We need the rear support for a camera plate in a small survey aircraft. The plate hooks in at the front and is held at the rear by two M3 × 10 screws from below, 28 mm apart.

Take the middle between two upright plywood beams, level with their lower edges, as datum. The beams are 4 mm thick and their inner faces are 50 mm apart. Each has a slot 8.2 mm long fore and aft, from 2.9 to 7.1 mm above the lower edge. The camera plate is 3 mm thick and lies flat against the beams' lower edges, so nothing may stand below them. A deck is 18 mm above.

In a 3 g turn the camera pulls with 15 N, of which about 7 N reaches this support. The screws come out at every camera change. Ten a year.

The part has to bridge 50 mm, stay flush below and give two threads that survive many camera changes. At ten a year I sinter it from PA12, which needs no tooling and takes melted-in brass inserts.

The body is 50 mm long, 8 mm wide and 7 mm high. At each end a tenon 4 mm long and 4 mm high continues its upper part into the beam's slot, with 0.1 mm of play a side. The 2.9 mm of beam under each tenon carries the load, so the glue does not carry it alone.

The two insert holes are 4 mm across and 4 mm deep, and open at the top. Below them only a 3.4 mm clearance hole goes on, so the screw pulls its insert down onto a 3 mm ledge and cannot draw it out. With 3.5 N on each screw, 11 mm from the beam, bending at the hole is 38 / 33 mm³, or about 1 MPa.

The model, in FreeCAD:

```python
"""Payload bar. Tenoned into both beams, flush with their lower edges; it takes the payload plate's two screws"""

import FreeCAD as App
import Part
from FreeCAD import Vector

M3_CLEAR = 3.4
INSERT_D, INSERT_L = 4, 4  # brass heat-set insert M3
BEAM_X = 27
BEAM_T = 4
BAR = (8, 7)
BAR_TENON = 4
BAR_SCREWS = 28

length = 2 * BEAM_X - BEAM_T
bar = Part.makeBox(length, *BAR, Vector(-length / 2, -BAR[0] / 2, 0))

tenon_length = 2 * BEAM_X + BEAM_T
tenons = Part.makeBox(tenon_length, BAR[0], BAR_TENON,
                      Vector(-tenon_length / 2, -BAR[0] / 2, BAR[1] - BAR_TENON))
bar = bar.fuse(tenons).removeSplitter()

for x in (-BAR_SCREWS / 2, BAR_SCREWS / 2):
    bar = bar.cut(Part.makeCylinder(INSERT_D / 2, INSERT_L, Vector(x, 0, BAR[1] - INSERT_L)))
    bar = bar.cut(Part.makeCylinder(M3_CLEAR / 2, BAR[1], Vector(x, 0, 0)))

result = bar
Part.show(result)
```
